- Lines the rear of a robot's hollow roll axis. Water hoses, a gas tube and a signal cable pass inside; gear grease lies outside.
- Distances run forward from the gear case's rear face. From 0 to 7 a fixed lip seal for a 54 mm shaft runs on the tube.
- From 56 to 108 the reducer's input and its gear turn round it with a 56 mm bore, at up to 3,400 rpm.
- From 120 to 135 the roll shaft has a 54 mm H7 bore, ending at a shoulder; beyond it the shaft is 50 mm clear.
- The tube turns with that shaft, ±200° at 410 deg/s, and must stay tight in it.
- No load but the seal's drag and the rubbing of the lines.
- Condensation is likely inside. 400 a year.

Grease outside, damp inside and a seal lip at one end call for a plain tube that does not rust. It is turned from 303 stainless hollow bar and needs no coating that the lip could wear through. At 410 deg/s the surface under the lip moves at only 0.19 m/s, so the track need not be hardened.

The bore is 50 mm, the same as the shaft ahead, so the lines meet no step. The outside is 54.09 mm along the whole 135 mm. In the shaft's 54 mm bore that is a press fit over 15 mm, which holds the tube and seals the joint without screws or glue. One diameter also means one turning cut for fit and seal track. Turning leaves a fine spiral that can carry grease past the lip, so the first 10 mm are then plunge-ground to Ra 0.2 to 0.8 µm.

The wall is 2 mm. The fast-turning input passes with 0.95 mm to spare all round, so the free end, 120 mm out, has to run true. The outside is chamfered at both ends, for the press and the lip, and the bore at the rear, where the lines enter. The 0.5 mm chamfer leaves 53.09 mm at the end face, but the seal's free lip is only about 52.6 mm wide and would catch there. The seal must therefore be slid on over a thin tapered fitting sleeve.

CAD program (OpenSCAD, mm):

```openscad
// Passage tube. Z runs forward along the roll axis; the gear case's rear face, the brief's zero, is at z = 53.

$fn = 96;

PASSAGE = 50;  // free bore through roll, bend and twist

BARREL_REAR = 140;
ROLL_OUTPUT = 36;
TUBE_SEAL_BORE = 54;
GEAR_CASE_REAR = 53;
SPACER_AT = BARREL_REAR + ROLL_OUTPUT;
TUBE_END = SPACER_AT + 12;
TUBE_GRIP = 0.09;  // interference in the shaft
CHAMFER = 0.5;

module passage_tube() {
    inner = PASSAGE / 2;
    outer = (TUBE_SEAL_BORE + TUBE_GRIP) / 2;

    rotate_extrude()
        polygon([
            [inner, GEAR_CASE_REAR + CHAMFER],
            [inner + CHAMFER, GEAR_CASE_REAR],
            [outer - CHAMFER, GEAR_CASE_REAR],
            [outer, GEAR_CASE_REAR + CHAMFER],
            [outer, TUBE_END - CHAMFER],
            [outer - CHAMFER, TUBE_END],
            [inner, TUBE_END]
        ]);
}

passage_tube();
```
